The piston rod of a hexapod leg can't turn, so a bearing at its end lets the joint above rotate, and this part, 240 a year, connects rod and bearing under up to 10.7 kN of push or pull. Counting from the rod's end face, the Ø30 rod has an M24 × 1.5 thread 31 mm deep; the 17 × 40 × 17.5 bearing, with an inner ring Ø23 over its face, starts at 13.5 mm and is held by a 5 mm high M17 × 1 nut. A cover that turns with the joint has a 31 mm bore and hangs 3.2 mm below the bearing, and a spanner must reach the part with everything fitted.

Both threads and the journal share one axis, so this is a C45 turning with two milled flats, zinc plated except on the journal. That is masked, because 5 to 8 µm of zinc would add 10 to 16 µm to its diameter, about as much as the whole js6 band of 11 µm.

The M24 × 1.5 end is 24 mm long, 7 mm less than the rod's tapped depth, so it can't bottom, and a relief lets the Ø30 collar seat square on the rod. The collar is 12 mm high. Above it a Ø22 × 1.5 shoulder touches only the bearing's inner ring, and keeps the collar away from the outer one. The collar turns inside the cover with 0.5 mm all round.

The journal is Ø17.01 js6 for a light press fit, and continues 6 mm past the bearing for the nut. The inner ring's 0.6 mm corner leaves 120 mm² of the shoulder to bear on, so peak push there is 10,700 / 120 = 89 MPa; peak pull in the M17 core is about 55 MPa.

The flats are 24 mm apart and start 2 mm above the rod, which leaves about 8 mm of height for a thin spanner below the cover.

The part in FreeCAD (millimetres):

```python
"""Swivel stud. z = 0 is the rod's end."""

import FreeCAD as App
import Part
from FreeCAD import Vector

LEAD_IN = 0.5
ROD_D = 30
ROD_THREAD = 24
RELIEF_D = 21.7
RELIEF_W = 3.15
STUD_THREAD_L, COLLAR_L, COLLAR_FLATS, SHOULDER_D, SHOULDER_L, STUD_END = 24, 12, 24, 22, 1.5, 6
SWIVEL_BEARING = (17, 40, 17.5, 23)  # 3203-2RS, double-row angular contact


def revolved(outline):
    """A solid of revolution about z through (diameter, z) corners."""
    points = [Vector(0, d / 2, z) for d, z in outline]
    face = Part.Face(Part.makePolygon(points + points[:1]))
    turned = face.revolve(Vector(0, 0, 0), Vector(0, 0, 1), 360)
    return Part.Solid(turned.Shells[0])


def rod_spigot(length):
    """An M24 x 1.5 spigot with its relief, from its shoulder outward."""
    return [(RELIEF_D, 0), (RELIEF_D, RELIEF_W), (ROD_THREAD, RELIEF_W), (ROD_THREAD, length - 1.2), (ROD_THREAD - 2.4, length)]


JOURNAL_Z, JOURNAL_D = COLLAR_L + SHOULDER_L, SWIVEL_BEARING[0] + 0.01
STUD_NUT_Z = JOURNAL_Z + SWIVEL_BEARING[2]
STUD_TOP = STUD_NUT_Z + STUD_END
STUD_HEAD = [(ROD_D, 0), (ROD_D, COLLAR_L - LEAD_IN), (ROD_D - 2 * LEAD_IN, COLLAR_L), (SHOULDER_D, COLLAR_L), (SHOULDER_D, JOURNAL_Z),
             (JOURNAL_D, JOURNAL_Z), (JOURNAL_D, STUD_TOP - 0.8), (JOURNAL_D - 1.6, STUD_TOP)]
FLATS_Z = 2

part = revolved([(0, -STUD_THREAD_L), *[(d, -z) for d, z in rod_spigot(STUD_THREAD_L)[::-1]], *STUD_HEAD, (0, STUD_TOP)])
for y in (-COLLAR_FLATS / 2 - ROD_D, COLLAR_FLATS / 2):
    part = part.cut(Part.makeBox(ROD_D, ROD_D, COLLAR_L, Vector(-ROD_D / 2, y, FLATS_Z)))

result = part
Part.show(result)
```
